When a linear carriage is off its rail, its two upper rows of 4 mm balls would drop into the channel. This part keeps them in, and must clear the rail when the carriage is on it.

Heights are measured down from the channel's roof, widths from its middle, in mm:
- Channel walls at ±9.5; ball centres at ±9.5, 3.0 down.
- Each row's other side is held by a steel edge at ±10.2, 5.0 down.
- Rail top 2.5 down, out to ±6.8, then falling outward at 45°.
- Steel body 50 long between two plastic end caps. Each cap has a pocket 10.2 wide and 2 deep, from the roof to 1.4 down.

It sees only the weight and jolts of the balls, in grease, at -10 to +80 °C. It goes in lengthwise from one end, before the second cap. We need 100,000 a year.

The load is a few grams of balls and the section is awkward, which points to a moulding; acetal tolerates grease and rubbing balls.

Each edge is hollowed to radius 2.1 round the balls and ends 3.54 from the steel edge, so a 4 mm ball can't pass. The underside follows the rail at 0.2. The top lies 0.1 below the roof.

Tabs 10 wide, 1.2 thick and 2 long rest in the caps' pockets and need no screws; chamfers lead them in.

The main length is 49.5 and each tab ends 0.25 short of its pocket's floor. From 20 to 80 °C acetal outgrows the steel by 98 × 10⁻⁶ × 60 × 49.5 = 0.29, and there is 0.5 in all.

Two windows, 20 × 10, save material in the middle.

The part in OpenSCAD (millimetres):

```openscad
// Upper retainer, right way up: its top is at zero, 0.1 below the channel's roof.
// Heights in RAIL_HEAD and in the names ending in _Z count up from the steel body's underside, 14 below that roof.

$fn = 96;

RAIL_Y = 10;
HEAD_Z = 8;
RAIL_HEAD = [[RAIL_Y, 7.7], [RAIL_Y, 8.3], [6.8, 11.5]];
RAIL_GAP = 0.2;
DRAFT = 0.6;
LEAD = 0.3;
BALL = 4;
ROW_Y = 9.5;
ROW_RISE = 3;
ROW_Z = HEAD_Z + ROW_RISE;
LENGTH = 50;
ROOF_Z = 14;
KEEP_GAP = 0.1;
KEEP_R = BALL / 2 + 0.1;
END_GAP = 0.25;  // at each end; the retainer outgrows the steel body by 0.3 at 80 C
FRAME_WIDTH = 17.4;
TAB_WIDTH = 10;
TAB_HIGH = 1.2;
TAB_LENGTH = 2;
WINDOW_LENGTH = 20;
WINDOW_WIDTH = 10;
WINDOW_PITCH = 23;
KEEP_LENGTH = LENGTH - 2 * END_GAP;
FRAME_Z = ROOF_Z - KEEP_GAP;
FRAME_HIGH = FRAME_Z - ROW_Z;
eps = 0.01;

function mirrored(half) =
    concat(half, [for (i = [len(half) - 1 : -1 : 0]) [-half[i][0], half[i][1]]]);

// The plate whose ends are the tabs, chamfered at their tips except along the top.
module tabs() {
    length = KEEP_LENGTH + 2 * TAB_LENGTH;
    x = length / 2;
    y = TAB_WIDTH / 2;
    c = 2 * LEAD;
    intersection() {
        translate([0, 0, -(TAB_HIGH + eps)])
            linear_extrude(TAB_HIGH + eps)
                polygon(mirrored([[x - c, -y], [x, -y + c], [x, y - c], [x - c, y]]));
        rotate([90, 0, 0])
            linear_extrude(TAB_WIDTH + 2 * eps, center = true)
                polygon(mirrored([[x - c, -TAB_HIGH], [x, -TAB_HIGH + c], [x, eps]]));
    }
}

// Across the rail, with the top of the frame at zero.
module frame_section() {
    difference() {
        translate([-FRAME_WIDTH / 2, -FRAME_HIGH])
            square([FRAME_WIDTH, FRAME_HIGH]);
        translate([0, -FRAME_Z]) {
            offset(delta = RAIL_GAP)
                polygon(mirrored(RAIL_HEAD));
            for (side = [-1, 1])
                translate([side * ROW_Y, ROW_Z])
                    circle(KEEP_R);
        }
    }
}

// A slot that widens downwards by the draft.
module window() {
    r = WINDOW_WIDTH / 2;
    hull()
        for (side = [-1, 1])
            translate([side * (WINDOW_LENGTH - WINDOW_WIDTH) / 2, 0, -FRAME_HIGH])
                cylinder(h = FRAME_HIGH + eps,
                         r1 = r + FRAME_HIGH * tan(DRAFT),
                         r2 = r - eps * tan(DRAFT));
}

difference() {
    union() {
        tabs();
        rotate([90, 0, 90])
            linear_extrude(KEEP_LENGTH, center = true)
                frame_section();
    }
    for (side = [-1, 1])
        translate([side * WINDOW_PITCH / 2, 0, 0])
            window();
}
```
